Design the shell that joins the two end shields of a stepper motor and grips its stator core. z runs back from the front joint; the rear joint is at z = 88.

The core is a bonded steel stack, ground to 102.18 mm js6 and 68 mm long. It goes in from the rear, and its front end must stop at z = 9. It has to stay tight at 120 °C against 9 N m and pass on 80 W of heat.

Each shield has a 102.5 h7 spigot, 3 mm long, and these two fits keep a 0.15 mm air gap. Four M6 tie screws run the full length on a 112 mm circle, at 30° and every 90°. M8 mounting bolts lie on a 132 mm circle at 45°, and their 13 mm heads must be reached from behind. The space is a 125 mm square. Quantity: 10,000 a year.

The section is the same from end to end, so I extrude it in 6063-T6 and saw it. The holes for the tie screws then come with the profile, and aluminium spreads the heat.

The outline is 111 mm square, with the corners recessed to R10 round the mounting bolts. The raw 99 mm bore is turned to 102 mm for the core, which gives 0.18 mm of shrink. Aluminium outgrows the steel by 0.0012 mm a kelvin, so 0.06 mm is left at 120 °C. Heated to 170 °C, the shell opens by about 0.36 mm and the core drops in.

A 100 mm land ends at z = 9 and stops the core. An undercut there lets the sheets sit flat.

The registers are 102.5 H7 and 3.5 mm long, so the spigots don't bottom. They are bored after the core is in, true to its bore. The wall is only 1.7 mm between core and tie-screw hole, which is the place to watch.

The part in build123d (millimetres):

```python
"""Housing."""

import math
from build123d import *

FRAME = 111
PILOT_H = 3.5
FLAT_W, EDGE_R, RECESS_R = 74, 4, 10
FRONT_L = 23.5
HOUSING_L = 88
TIE_PCD, TIE_ANGLE = 112, 30
TIE_HOLE_D = 6.6
EDGE_BREAK, LEAD_IN = 0.4, 0.5
SHOULDER_T = 2
REGISTER_D = 102.5
LOBE_CORE_PCD = 113
LOBE_CORE_ANGLE = 58
FLUTE_R, FLUTE_H = 4, 0.3
EXTRUDED_BORE, LAND_D, REGISTER_L = 99, 100, 3.5
CORE_D = 102
SPACER_L = 9
RELIEF_W, RELIEF_H = 1.5, 0.3  # undercuts at shoulders
BEARING_W = 14
SEAL_W, SEAL_SUNK = 7, 4  # DIN 3760, 20 x 47 x 7
Z_HOUSING = FRONT_L
Z_SEAL = SEAL_SUNK - PILOT_H
Z_TRACK_END = Z_SEAL + SEAL_W
Z_FRONT_BEARING = Z_TRACK_END + SHOULDER_T
Z_CORE = Z_FRONT_BEARING + BEARING_W + SPACER_L


def polar(radius, degrees):
    return radius * math.cos(math.radians(degrees)), radius * math.sin(math.radians(degrees))


def circle_of(pcd, count, first):
    return [polar(pcd / 2, first + k * 360 / count) for k in range(count)]


TIE_HOLES = circle_of(TIE_PCD, 4, TIE_ANGLE)
LOBE_CORES = circle_of(LOBE_CORE_PCD, 4, LOBE_CORE_ANGLE)


def section(*points, radius=0, rounded=()):
    """Half a section of a round shape, as (r, z); the corners listed in rounded get the radius."""
    with BuildSketch(Plane.XZ) as half:
        with BuildLine():
            Polyline(*points, close=True)
        make_face()
        if rounded:
            fillet([half.vertices().sort_by_distance(points[k])[0] for k in rounded], radius)
    return half.sketch


def body_outline():
    """The square body, with its corners recessed for the mounting bolts."""
    with BuildSketch() as outline:
        Rectangle(FRAME, FLAT_W)
        Rectangle(FLAT_W, FRAME)
        fillet(outline.vertices().sort_by_distance((0, 0))[:4], RECESS_R)
        fillet(outline.vertices().sort_by_distance((0, 0))[-8:], EDGE_R)
    return outline.sketch


def housing_section():
    """The extruded section, with a faint flute beside each tie screw."""
    with BuildSketch() as profile:
        add(body_outline())
        with PolarLocations(0, 4):
            with Locations((FRAME / 2 + FLUTE_R - FLUTE_H, TIE_HOLES[0][1])):
                Circle(FLUTE_R, mode=Mode.SUBTRACT)
        with Locations(*TIE_HOLES, *LOBE_CORES):
            Circle(TIE_HOLE_D / 2, mode=Mode.SUBTRACT)
        Circle(EXTRUDED_BORE / 2, mode=Mode.SUBTRACT)
    return profile.sketch


land, seat, bore, register = LAND_D / 2, Z_CORE - Z_HOUSING, CORE_D / 2, REGISTER_D / 2
with BuildPart() as housing:
    extrude(body_outline(), amount=HOUSING_L)
    chamfer(housing.edges().filter_by(Plane.XY), EDGE_BREAK)
    extrude(housing_section(), amount=HOUSING_L, dir=(0, 0, 1), mode=Mode.INTERSECT)
    boring = section(  # a register at each end, and the shoulder that the core stops on
        (0, 0), (register + LEAD_IN, 0), (register, LEAD_IN), (register, REGISTER_L), (land, REGISTER_L),
        (land, seat), (bore + RELIEF_H, seat), (bore + RELIEF_H, seat + RELIEF_W), (bore, seat + RELIEF_W),
        (bore, HOUSING_L - REGISTER_L - LEAD_IN), (register, HOUSING_L - REGISTER_L), (register, HOUSING_L - LEAD_IN), (register + LEAD_IN, HOUSING_L), (0, HOUSING_L))
    revolve(boring, Axis.Z, mode=Mode.SUBTRACT)

result = housing.part
```
